An encoder with its own bearings rides on the tail of a motor shaft. Something must stop its can from turning, yet let it follow the shaft's small wobble and end float without loading those bearings. We need 20,000 a year.

Use the motor's rear face as datum, with the shaft axis as centre. The can's two contact pads are 5 mm above that face, with M2.5 threads at (0, ±13). The face has M3 threads at (±24, 0). The encoder's hub, 14 across, comes through the middle and turns. Two notches in the can let a screwdriver down to the M3 screws. At assembly the can must be turned a few degrees either way to trim its timing, then locked. Only bearing drag acts on it, but any twist shows up as an angle error.

The part has to be stiff in twist and soft along the axis, which a thin flat spring does well. I use 301 stainless spring strip, 0.3 thick, blanked and bent.

The middle is a ring, 34 outside and 18 inside, so the 14 mm hub turns with 2 mm of air round it. The can's screws go through the ring at top and bottom. Legs 14 wide bend down at left and right, 18 from the axis, to two feet that rest on the motor's rear face. Between screws and legs the ring is free to flex, so the can may tilt or move endways. Turning it would have to bend the strip edgeways, where it is stiff.

Each foot has a slot 3.4 wide with 5 mm between its end centres, set across the radius. At 24 from the axis that gives about 6 degrees of trim either way. Bends have an inside radius of 1.2, four times the thickness, which hard strip stands.

The model, in FreeCAD:

```python
"""Encoder bracket. z = 0 is the underside of its feet. Stiff in twist, it gives along the axis."""

import math

import FreeCAD as App
import Part
from FreeCAD import Vector

CLEARANCE = {2.5: 2.9, 3: 3.4, 4: 4.5, 5: 5.5}
BOSS_R = 24
BOSS_THREAD = 3
ENCODER_THREAD = 2.5
ENCODER_SCREW_R = 13
BRACKET_T, BRACKET_H, BRACKET_BEND_R, BRACKET_D, BRACKET_BORE = 0.3, 5, 1.2, 34, 18
LEG_AT, LEG_W, FOOT_TO, FOOT_R, FOOT_SLOT = 18, 14, 28, 3, 5
ENCODER_SCREWS = [(0, ENCODER_SCREW_R), (0, -ENCODER_SCREW_R)]


def bracket_outline(reach, slot_at):
    """The bracket from above, or its flat blank."""
    z, height = -1, BRACKET_H + 2
    plate = Part.makeBox(2 * reach, LEG_W, height, Vector(-reach, -LEG_W / 2, z))
    corners = [e for e in plate.Edges if abs(e.BoundBox.ZLength - height) < 0.01]
    plate = plate.makeFillet(FOOT_R, corners)
    outline = Part.makeCylinder(BRACKET_D / 2, height, Vector(0, 0, z)).fuse(plate).removeSplitter()

    holes = [Part.makeCylinder(BRACKET_BORE / 2, height, Vector(0, 0, z))]
    for x, y in ENCODER_SCREWS:
        holes.append(Part.makeCylinder(CLEARANCE[ENCODER_THREAD] / 2, height, Vector(x, y, z)))
    r, h = CLEARANCE[BOSS_THREAD] / 2, FOOT_SLOT / 2
    for x in (slot_at, -slot_at):
        a, b = Vector(x + r, -h, z), Vector(x + r, h, z)
        c, d = Vector(x - r, h, z), Vector(x - r, -h, z)
        slot = Part.Wire([
            Part.LineSegment(a, b).toShape(),
            Part.Arc(b, Vector(x, h + r, z), c).toShape(),
            Part.LineSegment(c, d).toShape(),
            Part.Arc(d, Vector(x, -h - r, z), a).toShape(),
        ])
        holes.append(Part.Face(slot).extrude(Vector(0, 0, height)))
    return outline.cut(holes)


low, high = BRACKET_T / 2, BRACKET_H - BRACKET_T / 2
bend = BRACKET_BEND_R + BRACKET_T / 2
y0 = -(BRACKET_D / 2 + 1)
c45 = math.cos(math.radians(45))

edges = []
# the upper surface of the sheet towards +x, then the lower one back
for s, way in ((BRACKET_T / 2, 1), (-BRACKET_T / 2, -1)):
    top_mid = (bend + s) * c45
    foot_mid = (bend - s) * c45
    half = [
        (LEG_AT - bend, high + s),
        (LEG_AT - bend + top_mid, high - bend + top_mid),
        (LEG_AT + s, high - bend),
        (LEG_AT + s, low + bend),
        (LEG_AT + bend - foot_mid, low + bend - foot_mid),
        (LEG_AT + bend, low + s),
        (FOOT_TO, low + s),
    ]
    p = [Vector(-way * x, y0, z) for x, z in reversed(half)]
    p += [Vector(way * x, y0, z) for x, z in half]
    for i in (0, 3, 6, 9):
        edges.append(Part.LineSegment(p[i], p[i + 1]).toShape())
        edges.append(Part.Arc(p[i + 1], p[i + 2], p[i + 3]).toShape())
    edges.append(Part.LineSegment(p[12], p[13]).toShape())
    # the end of the foot
    edges.append(Part.LineSegment(p[13], Vector(way * FOOT_TO, y0, low - s)).toShape())

profile = Part.Face(Part.Wire(edges))
bracket = profile.extrude(Vector(0, -2 * y0, 0))
bracket = bracket.common(bracket_outline(FOOT_TO, BOSS_R)).removeSplitter()

result = bracket
Part.show(result)
```
